This is the body of a small indoor robot's left wheel, 300 a year. From its mid-plane, on the axle, it may reach 13 mm to each side. A hub's flange, 11.4 mm across, meets it 2 mm inboard; from there a hexagon 7 mm across flats runs 5.5 mm outward, with an M2 thread in its end. A fixed neck, 18.4 mm across, comes from the body to 3.5 mm inboard. The wheel carries sixteen rubber treads that must not turn: barrels 24 mm long and 11 thick, centred 35.5 mm from the axle and slanted 38 degrees, outer ends leaning anticlockwise seen from outside. Their inner side is flat, 3.6 mm from their axis, with a pocket 12 x 5.8 mm. A 1.6 mm screw enters each end. The motor gives up to 0.057 N m. Someone who grips the wheel can put 70 N along the axle and 40 N across. Worn treads are changed singly.

Sixteen slanted seats with a lug at each end would need support in filament and slides in a mould. In PA12 powder they come free.

A drum 59.2 mm across with a 1.2 mm wall carries the treads. Each lies between two lugs, 1.6 mm thick and square to its axis, with 0.1 mm of play at each end. Two saddles under it enter the pocket, so the screw holes line up when a new tread drops in. The lugs grow out of saw teeth on both flanges, whose tips stay about 2 mm inside the tread's 41 mm radius.

The outside is dished 8 mm deep, with a boss in the middle that sinks the screw's head. Behind it four ribs join the hub's socket to the drum and leave the fixed neck free. The socket is 5.8 mm deep for a 5.5 mm hexagon, so the wheel bears on the flange and its running gap is certain. A cone leads the hexagon in.

CAD program (build123d, mm):

```python
"""Left wheel."""

from math import cos, radians, sin
from build123d import *

AXLE_Z = 41
PLAY = 0.2  # a side, between plastic pieces
HEAD_ROOM_D = 4.6
M2_CLEAR_D, UNDER_HEAD = 2.4, 2
BEARING_X = 69
BEARING_W = 4
WHEEL_X, WHEEL_HALF = 76.5, 13
ROLLERS, SLANT, ROLLER_CIRCLE = 16, 38, 35.5
ROLLER_L = 24
ROLLER_PLAY = 0.1
ROLLER_FLAT = 3.6
ROLLER_POCKET = (12, 5.8)
SADDLE_PITCH, SADDLE_W, SADDLE_T, SADDLE_TONGUE = 6, 7.4, 1, 1.8  # two under each roller
LUG_T, LUG_REACH, LUG_HOLE_D = 1.6, 4, 1.9
LUG_AT = ROLLER_L / 2 + ROLLER_PLAY
TOOTH_TIP, TOOTH_ROOT, FLANGE_T = 38.5, 32, 1.3
DRUM_R, DRUM_T = 29.6, 1.2
DISH_R, DISH_FLOOR_R, DISH_DEPTH, DISH_T = 25.5, 18, 8, 1.3
BOSS_R, BOSS_TOP_R, BOSS_HIGH = 8, 4.7, 3.4
SOCKET_R, SOCKET_DEPTH, WHEEL_RIBS = 6, 5.8, 4
HUB_X = 59.5
HUB_AF = 7
HUB_FLANGE_T = 1.5
JOURNAL_FROM = BEARING_X - HUB_X
HUB_FLANGE_FROM = JOURNAL_FROM + BEARING_W
HUB_ROUND_L = HUB_FLANGE_FROM + HUB_FLANGE_T
WHEEL_SEAT = HUB_X + HUB_ROUND_L - WHEEL_X  # the wheel bears on the flange, which sets its running gap
WHEEL_SCREW_Z = WHEEL_SEAT + SOCKET_DEPTH + UNDER_HEAD
LOW = (Align.CENTER, Align.CENTER, Align.MIN)


def on_roller(along, across):
    """(y, z) in the wheel of a place given along and across its first roller."""
    s, c = sin(radians(SLANT)), cos(radians(SLANT))
    return along * s - across * c, along * c + across * s


def lug_corner(along):
    """y at which the plane so far along the first roller leaves the wheel's face."""
    return (along - WHEEL_HALF * cos(radians(SLANT))) / sin(radians(SLANT))


def tooth():
    """One saw tooth of the outer flange, with the lug that stands square to its roller."""
    inner, outer = LUG_AT, LUG_AT + LUG_T
    tip, free = lug_corner(outer), on_roller(outer, -LUG_REACH)
    root = Vector(TOOTH_ROOT, tip).rotate(Axis.Z, -360 / ROLLERS)
    with BuildPart() as piece:
        with BuildSketch(Plane.YZ):
            Polygon(on_roller(inner, -LUG_REACH), free, (tip, WHEEL_HALF), (lug_corner(inner), WHEEL_HALF), align=None)
            with Locations((tip, WHEEL_HALF)):
                Rectangle(tip - root.Y, FLANGE_T, align=Align.MAX)
        extrude(amount=AXLE_Z)
        with BuildSketch(Plane.XY):
            Polygon((DRUM_R - 0.5, root.Y), (root.X, root.Y), (TOOTH_TIP, tip), (TOOTH_TIP - 1, free[0]), (DRUM_R - 3, free[0]), (DRUM_R - 1, tip), align=None)
        extrude(amount=WHEEL_HALF, mode=Mode.INTERSECT)
        with Locations(Location((ROLLER_CIRCLE, 0, 0), (-SLANT, 0, 0))):
            Cylinder(LUG_HOLE_D / 2, outer + 0.1, align=LOW, mode=Mode.SUBTRACT)
    return piece.part


def saddle():
    """One of the two seats of the first roller. Its tongue enters the roller's pocket, and lines the screws' holes up."""
    foot, top, tongue = DRUM_R - 0.8 - ROLLER_CIRCLE, SADDLE_TONGUE - ROLLER_FLAT, ROLLER_POCKET[1] / 2 - PLAY
    half = [(foot, SADDLE_W / 2), (-ROLLER_FLAT, SADDLE_W / 2), (-ROLLER_FLAT, tongue), (top - 0.8, tongue), (top, tongue - 0.8)]
    with BuildPart() as piece:
        with BuildSketch(Plane(Location((ROLLER_CIRCLE, 0, 0), (-SLANT, 0, 0))).offset(SADDLE_PITCH / 2)):
            Polygon(*[(x, -y) for x, y in half], *reversed(half), align=None)
        extrude(amount=SADDLE_T / 2, both=True)
    return piece.part


floor, bore, flange = WHEEL_HALF - DISH_DEPTH, DRUM_R - DRUM_T, WHEEL_HALF - FLANGE_T
with BuildPart() as wheel:
    with BuildSketch(Plane.XZ):
        with BuildLine():
            Polyline((BOSS_R, floor), (DISH_FLOOR_R, floor), (DISH_R, WHEEL_HALF), (TOOTH_ROOT, WHEEL_HALF), (TOOTH_ROOT, flange), (DRUM_R, 8), (DRUM_R, -8),
                     (TOOTH_ROOT, -flange), (TOOTH_ROOT, -WHEEL_HALF), (bore + 0.8, -WHEEL_HALF), (bore, -10), (bore, flange - 0.4), (DISH_R + 0.5, flange - 0.4),
                     (DISH_FLOOR_R + 0.7, floor - DISH_T), (SOCKET_R, floor - DISH_T), (SOCKET_R, WHEEL_SEAT), (M2_CLEAR_D / 2, WHEEL_SEAT), (M2_CLEAR_D / 2, WHEEL_SCREW_Z),
                     (HEAD_ROOM_D / 2, WHEEL_SCREW_Z), (HEAD_ROOM_D / 2, floor + BOSS_HIGH), (3.3, floor + BOSS_HIGH), (3.5, floor + BOSS_HIGH - 0.4), (BOSS_TOP_R, floor + BOSS_HIGH - 0.4))
            RadiusArc((BOSS_TOP_R, floor + BOSS_HIGH - 0.4), (BOSS_R, floor), 5)
        make_face()
    revolve(axis=Axis.Z)
    # ribs from the socket to the drum
    with BuildSketch(Plane.XZ):
        Polygon((SOCKET_R - 0.5, WHEEL_SEAT + 0.5), (bore + 0.5, 1), (bore + 0.5, floor - 1), (SOCKET_R - 0.5, floor - 1), align=None)
    rib = extrude(amount=0.6, both=True, mode=Mode.PRIVATE)
    with PolarLocations(0, WHEEL_RIBS):
        add(rib)
    one = [tooth(), saddle()]
    with PolarLocations(0, ROLLERS):
        add([*one, *(piece.rotate(Axis.X, 180) for piece in one)])
    # hexagon for the hub, with a lead-in
    with BuildSketch(Plane.XY.offset(WHEEL_SEAT)):
        RegularPolygon(HUB_AF / 2 + 0.15, 6, major_radius=False)
    extrude(amount=SOCKET_DEPTH, mode=Mode.SUBTRACT)
    with Locations((0, 0, WHEEL_SEAT)):
        Cone(HUB_AF / 2 + 0.9, HUB_AF / 2, 0.9, align=LOW, mode=Mode.SUBTRACT)

result = wheel.part
```
